Behind a truck's charging strip, 20 A must pass through a plastic block to a cable lug on the block's back, 19 mm behind the strip. An M4 screw runs through lug and block into a thread in the strip and clamps them; the lug must stay tight for years although plastic creeps under load, and the block has room for a hole of up to 10 mm round the screw. Make the piece that fills this hole, 600 times a year.

If the screw squeezed the plastic, the joint would slacken and heat up. A metal tube takes the clamping force instead, and the current with it, provided that it is never shorter than the plastic round it.

A post of 19 mm, just like the plastic, would miss this: a post 0.1 mm short or a block 0.1 mm thick would leave the lug clamped on plastic. So the post is drawn 19.25 mm long and made to 19.2 to 19.3 mm, and the block's designer is asked to hold the plastic to 19 ± 0.1 mm there; the post then stands out by 0.1 to 0.4 mm.

Brass C360 turns quickly from bar and conducts well enough. A tube of 8 outside and 4.5 inside has 34 mm², so 20 A is only 0.6 A/mm². Its resistance is about 0.04 mΩ, which makes less than 0.02 W of heat.

The bore clears the M4 screw. Outer edges have 0.5 mm chamfers, so the post slides into its hole from either end, and flat rings from 4.5 to 7 mm remain to press on strip and lug.

It is drilled and parted off, then faced to length, because both ends must be flat and square to make contact.

The model, in FreeCAD:

```python
"""Contact post. Carries the charging current through the block, so that the lug is clamped on metal."""

import FreeCAD as App
import Part
from FreeCAD import Vector

CLEAR = {3: 3.4, 4: 4.5, 5: 5.5, 6: 6.6, 8: 9.0}
LEAD_IN = 0.5
CHARGE_T = 28
CONTACT_T = 10
CONTACT_PROUD = 1
POST_PROUD = 0.25  # within 0.05, so that the post always stands out of the plastic, which is held within 0.1
POST_D, POST_LENGTH = 8, CHARGE_T - CONTACT_T + CONTACT_PROUD + POST_PROUD


def turned(*profile):
    """A solid of revolution about Z, from (radius, z) corners."""
    points = [Vector(r, 0, z) for r, z in profile]
    face = Part.Face(Part.makePolygon(points + points[:1]))
    return face.revolve(Vector(0, 0, 0), Vector(0, 0, 1), 360)


d = POST_D
bore = CLEAR[4]
length = POST_LENGTH

result = turned((bore / 2, 0), (d / 2 - LEAD_IN, 0), (d / 2, LEAD_IN), (d / 2, length - LEAD_IN), (d / 2 - LEAD_IN, length), (bore / 2, length))
Part.show(result)
```
